- Housing of an electric actuator: holds the motor's stator, takes the screw's thrust and carries heat off.
- Distances run from its front face, on the axis.
- Front head: 100 mm square, with a 90 mm spigot that enters 12 mm. Its flange stays 0.6 mm off the case, so that its screws clamp the bearings' outer rings. Behind it sit two bearings, 90 mm outside, from 12 to 52 mm.
- Stator: 92 mm outside, from 62 to 202 mm, bonded in from the rear. Its front winding end, 83.5 mm across, reaches forward to 54 mm.
- Rear housing: 100 mm square, seated at 242 mm, with a 92 mm spigot.
- Each end cover has four M8 screws at (±38, ±38).
- Thrust: up to 34 kN, pushing the bearings to the rear; the front head holds the case.
- Motor loss: about 160 W when held at rated torque.
- 150 a year.

A square outside with a round bore, the same along its whole length, is an extrusion. The year's need is only 150 × 242 mm = 36 m of profile, in 6063, which extrudes well and conducts heat.

The profile is 100 mm square with an 85 mm bore and shallow flutes. The front is bored to 90 mm for 52 mm, the rear to 92 mm for 180 mm. Between them 10 mm of the 85 mm bore is left. This land stops the stator, lets the winding end pass, and takes the bearings' thrust. It also bears the pull of the front screws, which clamp the bearings against it: about 50 kN when the four are tightened to 20 N m, and no more than that is wanted. The 34 kN of thrust mostly relieves the head and adds about a quarter of itself. Some 58 kN on a 2.5 mm step is about 85 MPa, and 155 MPa beside the ring's rounded corner, a little under the 170 MPa at which 6063-T6 may yield.

From there the force runs forward to the front screws through some 3,290 mm² of wall, at about 18 MPa. The thinnest wall, 2.5 mm under the middle flutes, lies over the stator, behind the thrust's path. One rear bore serves stator and rear housing, so the two stay in line. The corners hold the M8 threads, 22 mm deep.

CAD program (CadQuery, mm):

```python
"""Motor case."""

import cadquery as cq

PITCH = {3: 0.5, 4: 0.7, 5: 0.8, 6: 1, 8: 1.25, 10: 1.5, 12: 1.75}
LEAD_IN = 0.5
BODY, BODY_R, TIE = 100, 9, 38
CASE_S = 63
TAIL_S = 305
CASE_FLUTES = [(0, 26, 1.5), (-35, 10, 2), (35, 10, 2)]  # place on each face, width, depth
CASE_BORE, BEARING_OD, BEARING_W, STATOR_OD = 85, 90, 20, 92
HEAD_SPIGOT = 12
STACK_S = 125


def tapped(body, face, points, d, depth, pitch=None):
    """A blind thread, with its core hole three pitches deeper."""
    pitch = pitch or PITCH[d]
    return (
        body.faces(face)
        .workplane(origin=(0, 0, 0))
        .pushPoints(points)
        .cboreHole(round(d - pitch, 1), d, depth, depth + 3 * pitch)
    )


TIES = [(a * TIE, b * TIE) for a in (-1, 1) for b in (-1, 1)]


def case_blank(length):
    blank = cq.Workplane("XY").rect(BODY, BODY).extrude(length).edges("|Z").fillet(BODY_R)
    for at, width, depth in CASE_FLUTES:
        flute = (
            cq.Workplane("XY")
            .polyline([
                (BODY / 2, at - width / 2),
                (BODY / 2, at + width / 2),
                (BODY / 2 - depth, at + width / 2 - depth),
                (BODY / 2 - depth, at - width / 2 + depth),
            ])
            .close()
            .extrude(length)
        )
        for i in range(4):
            blank = blank.cut(flute.rotate((0, 0, 0), (0, 0, 1), 90 * i))
    return blank


def case_bore(length):
    """The bore with its H7 seats, and a lead-in at each mouth."""
    bearing_end = HEAD_SPIGOT + 2 * BEARING_W
    stator_end = length - (TAIL_S - STACK_S)
    return (
        cq.Workplane("XZ")
        .polyline([
            (0, 0),
            (BEARING_OD / 2 + LEAD_IN, 0),
            (BEARING_OD / 2, LEAD_IN),
            (BEARING_OD / 2, bearing_end),
            (CASE_BORE / 2, bearing_end),
            (CASE_BORE / 2, stator_end),
            (STATOR_OD / 2, stator_end),
            (STATOR_OD / 2, length - LEAD_IN),
            (STATOR_OD / 2 + LEAD_IN, length),
            (0, length),
        ])
        .close()
        .revolve(360, (0, 0), (0, 1))
    )


def make_motor_case():
    length = TAIL_S - CASE_S
    case = case_blank(length).cut(case_bore(length))
    for face in ("<Z", ">Z"):
        case = tapped(case, face, TIES, 8, 22)
    return case


result = make_motor_case()
```
